Design the output gear of a miniature motor. It drives a camera's first wheel: module 0.15, 20° pressure angle, centre distance set for 18 teeth on our side.

Axial positions count forward from the motor's mounting face. The bearing's head ends at 0.5 mm. The wheel's teeth lie from 0.75 to 1.05 mm. The shaft floats 0.075 mm each way and must not let the gear touch the bearing. The limit in front is 1.6 mm, and the shaft's end has to stand a little in front of the gear.

The shaft is plain, hard and ground, 0.810 to 0.814 mm across. It offers no flat or key. On its way in, the gear passes a 3.45 mm bore.

Peak torque is 0.35 mN m, or 0.26 N at the teeth, in both directions. We build 1,000,000 motors a year with one gear each, and own no hob this fine.

Without a hob, the teeth must come with the stock. I use drawn pinion rod in C360 brass, which is faced, drilled and parted on a lathe, then reamed. Eighteen teeth of module 0.15 measure 3.0 mm over the tips and pass the 3.45 mm bore. Each tooth is thinned by 0.01 mm for backlash.

The wheel is 0.3 mm wide and the shaft's float adds 0.15 mm. A width of 0.55 mm, from 0.65 to 1.20 mm, covers the wheel at both ends of the float and stays 0.075 mm off the bearing. Tooth stress is about 0.26 / (0.3 × 0.15 × 0.31) = 19 MPa.

The bore is 0.800 mm, +0.006/0, so the press is 0.004 to 0.014 mm. At 0.01 mm the brass next to the shaft strains 1.25% and yields. Strain falls with the square of the radius, to 0.15% at the tooth roots, so the ring there stays elastic and keeps its grip. Both ends of the bore have a 0.05 mm lead-in.

The model, in build123d:

```python
"""Pinion. Its rear end lies on z = 0, which is 0.65 mm in front of the motor's mounting face; +Z points forward."""

from math import acos, cos, degrees, pi, radians, sin, tan
from build123d import *

LEAD_IN = 0.05
PINION_BORE = 0.8
MODULE, TEETH, PRESSURE_ANGLE, BACKLASH = 0.15, 18, 20, 0.01
PINION_D = MODULE * (TEETH + 2)
PINION_W = 0.55


def polar(r, angle):
    return r * cos(radians(angle)), r * sin(radians(angle))


def pinion_outline():
    """Involute teeth, the first at +X."""
    pitch_r, tip_r = MODULE * TEETH / 2, PINION_D / 2
    base_r, root_r = pitch_r * cos(radians(PRESSURE_ANGLE)), pitch_r - 1.25 * MODULE
    involute = lambda angle: tan(angle) - angle
    at_base = (pi * MODULE / 2 - BACKLASH) / (2 * pitch_r) + involute(radians(PRESSURE_ANGLE))
    flank = lambda r, side: polar(r, side * degrees(at_base - involute(acos(base_r / r))))
    radii = [base_r + (tip_r - base_r) * k / 4 for k in range(5)]
    with BuildSketch() as tooth:
        with BuildLine():
            for side in (1, -1):
                Line((0, 0), flank(base_r, side))
                Spline([flank(r, side) for r in radii])
            ThreePointArc(flank(tip_r, 1), (tip_r, 0), flank(tip_r, -1))
        make_face()
    with BuildSketch() as wheel:
        Circle(root_r)
        with PolarLocations(0, TEETH):
            add(tooth.sketch)
    return wheel.sketch


wheel = pinion_outline()
with BuildPart() as pinion:
    extrude(wheel, PINION_W)
    Hole(PINION_BORE / 2)
    chamfer(edges(Select.LAST).filter_by(GeomType.CIRCLE), LEAD_IN)

result = pinion.part
```
